On each wheel axle of a small robot, the same ring is needed in two places: between the inner rings of two 6205 bearings, and between the inboard bearing and the chain sprocket. With the inboard bearing's inner side as zero, the sprocket's face lies 18 mm inboard, and the second bearing begins 33 mm outboard, the bearings being 15 mm wide. The axle is 25.01 mm across, and the bearings' inner rings are 33.6 mm outside. The rings turn with the axle and pass on up to 310 N of side force from the tyre when the robot skids round. Each robot has four axles, which makes 480 rings a year.

Both gaps are 18 mm, so one ring serves both places. It is turned from C45 bar, bored and parted off.

The bore is 25.1 mm, which leaves 0.09 mm on the diameter: the ring slides over the bearing seat by hand, yet stays central. The outside is 32 mm. That gives the bearing's inner ring a broad face but stays inside its 33.6 mm, so nothing rubs on the bearing's seal.

Edges are broken by only 0.3 mm to keep the faces wide. Between the chamfers 256 mm² remain, and 310 N gives 1.2 MPa. Strength doesn't size this part; square, parallel faces do, because they set the bearings true on the axle.

CAD program (FreeCAD, mm):

```python
"""Axle spacer."""

import FreeCAD as App
import Part
from FreeCAD import Vector

AXLE_D = 25
SPACER_L = 18


def ring(bore, outside, length, edge=0.3):
    body = Part.makeCylinder(outside / 2, length).cut(Part.makeCylinder(bore / 2, length))
    rims = [e for e in body.Edges if isinstance(e.Curve, Part.Circle)]
    return body.makeChamfer(edge, rims)


AXLE_SPACER = ring(AXLE_D + 0.1, 32, SPACER_L)

result = AXLE_SPACER
Part.show(result)
```
